The servo motor that tilts a machining table drives through a first gear on its shaft. Distances in mm count forward from the motor's mounting face.

- Shaft: diameter 35, from a collar at 10 to its end at 72; key 10 wide, its top 20.5 from the axis; M12 end screw with a 44 mm washer.
- Mating gear: 58 teeth, module 2.5, pressure angle 20°, teeth from 48 to 73, centre 107.5 away.
- Adapter plate: bore 70, reaching to 24. It is fitted to the motor before the gear.
- The gear, already on its motor, then passes through an 84 bore in the machine's wall.
- 22 N·m either way at up to 1,665 rpm, splashed with oil.
- Gear teeth cannot be ground in this shop.
- 60 a year.

The centres fix the tooth count: 2 × 107.5 / 2.5 - 58 = 28. The tips then measure 75 mm and pass the 84 mm bore, though not the plate's 70, which is why the plate goes on first.

The tooth force is 22 / 0.035 = 630 N. Over 25 mm of face that bends the roots with about 29 MPa, so wear decides the material, not strength. The pinion is hobbed in 16MnCr5 and case-hardened; the teeth stay as hardened, and only the bore is ground.

A hub 51 mm across and 38 long reaches back through the plate to the shaft's collar, which sets the teeth at 48. It clears the plate by 9.5 mm all round, and leaves 4.7 mm of steel over the middle of the keyway and 4.1 mm over its corners.

The key carries the torque both ways. The bore ends 1 mm beyond the shaft, so the washer presses the gear against the collar.

CAD program (FreeCAD, mm):

```python
"""Tilt pinion. z = 0 is the back of its teeth, 48 forward of the motor's mounting face."""

import math
import FreeCAD as App
import Part
from FreeCAD import Vector


def polar(radius, angles):
    return [Vector(radius * math.cos(math.radians(a)), radius * math.sin(math.radians(a)), 0) for a in angles]


PRESSURE_ANGLE = 20


def toothed(module, teeth, backlash):
    """The outline of an involute gear, with a tooth on the x axis."""
    pitch, slant = module * teeth / 2, math.radians(PRESSURE_ANGLE)
    base, root, tip = pitch * math.cos(slant), pitch - 1.25 * module, pitch + module

    def half(radius):
        roll = math.acos(min(base / radius, 1))
        return math.degrees(math.pi / 2 / teeth - backlash / 2 / pitch + math.tan(slant) - slant - math.tan(roll) + roll)

    def flank(mid, way, radii):
        curve = Part.BSplineCurve()
        curve.interpolate([polar(r, [mid + way * half(r)])[0] for r in radii])
        return curve.toShape()

    def foot(angle, start, end):
        return Part.LineSegment(polar(start, [angle])[0], polar(end, [angle])[0]).toShape()

    radii = [max(base, root) + (tip - max(base, root)) * k / 4 for k in range(5)]
    edges = []
    for k in range(teeth):
        mid, step = 360 * k / teeth, 360 / teeth
        if base > root:
            edges.append(foot(mid - half(root), root, base))
        edges.append(flank(mid, -1, radii))
        edges.append(Part.Arc(*polar(tip, (mid - half(tip), mid, mid + half(tip)))).toShape())
        edges.append(flank(mid, 1, radii[::-1]))
        if base > root:
            edges.append(foot(mid + half(root), base, root))
        edges.append(Part.Arc(*polar(root, (mid + half(root), mid + step / 2, mid + step - half(root)))).toShape())
    return Part.Face(Part.Wire(edges))


PINION_TEETH, SPUR_BACKLASH = 28, 0.04
SEAT = 185  # the face that the gears' places are counted from
MODULE = 2.5
FACE = 25
WALL = 18  # from the motor plate to the gear chamber's floor
PLATE_GAUGE = 20
SHAFT = (35, 10)  # the motor's shaft: diameter, key width
FLOOR = SEAT + 18
TEETH_Z = SEAT + 28
FLANGE_Z = FLOOR - WALL - PLATE_GAUGE
SHAFT_COLLAR = 10
HUB = (SHAFT[0] + 16, TEETH_Z - FLANGE_Z - SHAFT_COLLAR)  # diameter, length
# A key carries the torque both ways; the end screw only keeps the gear on, and is set with thread locker.
KEY = (SHAFT[1], SHAFT[0] / 2 + 3.3)  # width, and the keyway's floor from the axis
CHAMFER = 0.5


def spur_gear():
    """A gear whose teeth stand on z = 0, with its hub behind them."""
    back, length = -HUB[1], HUB[1] + FACE
    gear = toothed(MODULE, PINION_TEETH, SPUR_BACKLASH).extrude(Vector(0, 0, FACE))

    hub = Part.makeCylinder(HUB[0] / 2, HUB[1], Vector(0, 0, back))
    hub = hub.makeChamfer(CHAMFER, [e for e in hub.Edges if abs(e.CenterOfMass.z - back) < 0.01])
    gear = gear.fuse(hub).removeSplitter()

    bore = SHAFT[0] / 2
    gear = gear.cut(Part.makeCylinder(bore, length, Vector(0, 0, back)))
    gear = gear.cut(Part.makeCone(bore + CHAMFER, bore, CHAMFER, Vector(0, 0, back)))
    gear = gear.cut(Part.makeCone(bore, bore + CHAMFER, CHAMFER, Vector(0, 0, FACE - CHAMFER)))
    gear = gear.cut(Part.makeBox(KEY[1], KEY[0], length, Vector(0, -KEY[0] / 2, back)))
    return gear.removeSplitter()


result = spur_gear()
Part.show(result)
```
